Along the top edge of a truck's battery compartment, a strip between the lid and the steel side wall is still open. Design the cover that closes it.

The datum is the front one of two M6 threaded holes in a flat steel ledge; the second is 148 mm behind it. From there the lid's edge runs 25 mm inboard and the wall's outer face 26 mm outboard. A fixed upright ends 134 mm ahead, and the wall's rear face is 213 mm behind. The corner between the wall's outer and rear faces is rounded to 23 mm. The cover rises 125 mm with the ledge. On the way it swings back 13 mm and forward again, and it must not touch the upright. The lid's edge stands about 42 mm above the ledge at the front hole and 31 mm at the rear one, and the two should look like one surface.

It bears no load but a hand or a tool laid on it. M6 button screws with 12 mm washers hold it. 120 a year.

At 120 a year an injection mould can't pay, and the part is a plain hollow ridge with no load. So it is vacuum formed from 3 mm ABS on a one-sided tool, then trimmed level with the ledge.

Forming sets the shape. The long walls slope by about 3° so that the part leaves the tool, and the ridge's edges are rounded to 9 mm so that the sheet doesn't thin out there.

It starts 129 mm ahead of the front hole, which leaves 5 mm to the upright, and ends 2 to 3 mm short of the wall's rear face. Its rear outer corner is cut off to follow the wall's rounded one. Some 2 to 3 mm stay free to the lid. The ridge falls towards the rear as the lid's edge does.

Against the bare upright the front end would crush a finger. Its gap to the upright opens from 5 to 18 mm at half lift and then closes to 5 mm again, where a finger needs 25 mm. So the upright's designer is asked for a soft hollow rubber seal, 12 mm wide and 15 mm deep, glued up the upright's rear edge from the ledge's lowest level to 170 mm above it. It leaves only 3 mm open at half lift, and the cover flattens it to 5 mm at the top and bottom. It sits on the upright because that edge is flat, while the cover's corner opposite is rounded. There it also fills most of the gap to the steel below the cover, which rises past the same edge. The trimmed foot of the cover's front end is rounded by hand, so that it doesn't scrape the rubber. The steel's lower edge needs the same, as it stands 23 mm above the seal's foot at the top of the lift and comes down over it again. The cover may touch the seal but not the upright, and mustn't go into use without the seal.

Each screw sits in a pocket that opens to the outside, where a driver can reach it. The pocket's floor lies directly on the ledge, so the screw clamps plastic on steel and doesn't pull the hollow ridge down. It is 20 mm wide, enough for the washer.

The walls are drawn 3 mm thick throughout, but the sheet thins as it stretches, most of all in the pockets. These are up to 40 mm deep and have over twice the area of the ridge surface they replace, so less than 1.5 mm is left there on average. A plug has to push the warm sheet into them, so that the floors under the screws don't come out thinner still.

The part in CadQuery (millimetres):

```python
"""The cover, here called the far rail. x runs to the rear, y outboard and z up; the front threaded hole is at x = 487, y = 364, and the ledge's top at z = 882."""

from math import cos, radians, tan
import cadquery as cq

CLEAR = {3: 3.4, 4: 4.5, 5: 5.5, 6: 6.6, 8: 9, 10: 11, 12: 13.5}  # ISO 273

BODY_Y = 390
SEAM = 1
LID_FRONT = 360
LID_Y = 339
LEDGE_Y, RAIL_T = 364, 3
RAIL_SCREWS = [(x, LEDGE_Y) for x in (487, 635)]
HEEL = 700
CASE_TOP = 882


def grown(body, by):
    """The solid with every face moved outward and its edges rounded."""
    solid = body.solids().val()
    return cq.Workplane(obj=cq.Solid.makeSolid(solid.shell([], by).outerShell()))


def dish(u, v, r, height, slope, radius, grow=0):
    """A pocket that widens upward from its floor; grow gives the other face of a wall of that thickness."""
    def level(z):
        by = z * tan(radians(slope)) + grow / cos(radians(slope))
        outline = cq.Sketch().rect(u + 2 * by, v + 2 * by).vertices().fillet(r + by).reset()
        return outline.moved(cq.Location(cq.Vector(0, 0, z)))

    return (
        cq.Workplane("XY")
        .placeSketch(level(-grow), level(height))
        .loft(ruled=True)
        .faces("<Z").edges().fillet(radius + grow)
    )


def rail_core():
    """The far rail: a rounded ridge with a pocket for each screw. Its front end flattens the seal on the upright to 5."""
    inner, r = LID_Y + SEAM, 9
    side = (
        cq.Workplane("XZ", origin=(0, BODY_Y, 0))
        .polyline([(LID_FRONT - 3.6, 850), (HEEL - 1, 850), (HEEL - 3, 893), (HEEL - 32, 912), (LID_FRONT + 1, 934)])
        .close()
        .offset2D(-r, "intersection")
        .extrude(BODY_Y - inner + 10)
    )
    corner = (
        cq.Workplane("XY", origin=(0, 0, 840))
        .polyline([(HEEL - 24, BODY_Y - 4), (HEEL - 4, BODY_Y - 24), (HEEL, BODY_Y)])
        .close()
        .extrude(100)
    )
    core = (
        cq.Workplane("YZ", origin=(LID_FRONT - 10, 0, 0))
        .polyline([(inner - 1.6, 850), (BODY_Y + 1.6, 850), (BODY_Y - 0.7, 894), (368, 917), (inner + 2.6, 930)])
        .close()
        .offset2D(-r, "intersection")
        .extrude(HEEL - LID_FRONT + 20)
        .intersect(side)
        .cut(corner)
    )
    form = grown(core, r - RAIL_T)
    pocket = dish(20, 70, 8, 60, 8, 2, RAIL_T)
    for x, y in RAIL_SCREWS:
        form = form.cut(pocket.translate((x, y + 26, CASE_TOP + RAIL_T)), clean=False)
    return form


def make_far_rail():
    inside = rail_core()
    above = cq.Workplane("XY", origin=(0, 0, CASE_TOP)).box(HEEL, BODY_Y + 5, 1000 - CASE_TOP, centered=False)
    holes = (
        cq.Workplane("XY", origin=(0, 0, CASE_TOP))
        .pushPoints(RAIL_SCREWS)
        .circle(CLEAR[6] / 2)
        .extrude(RAIL_T)
    )
    return grown(inside, RAIL_T).intersect(above).cut(inside).cut(holes)


result = make_far_rail()
```
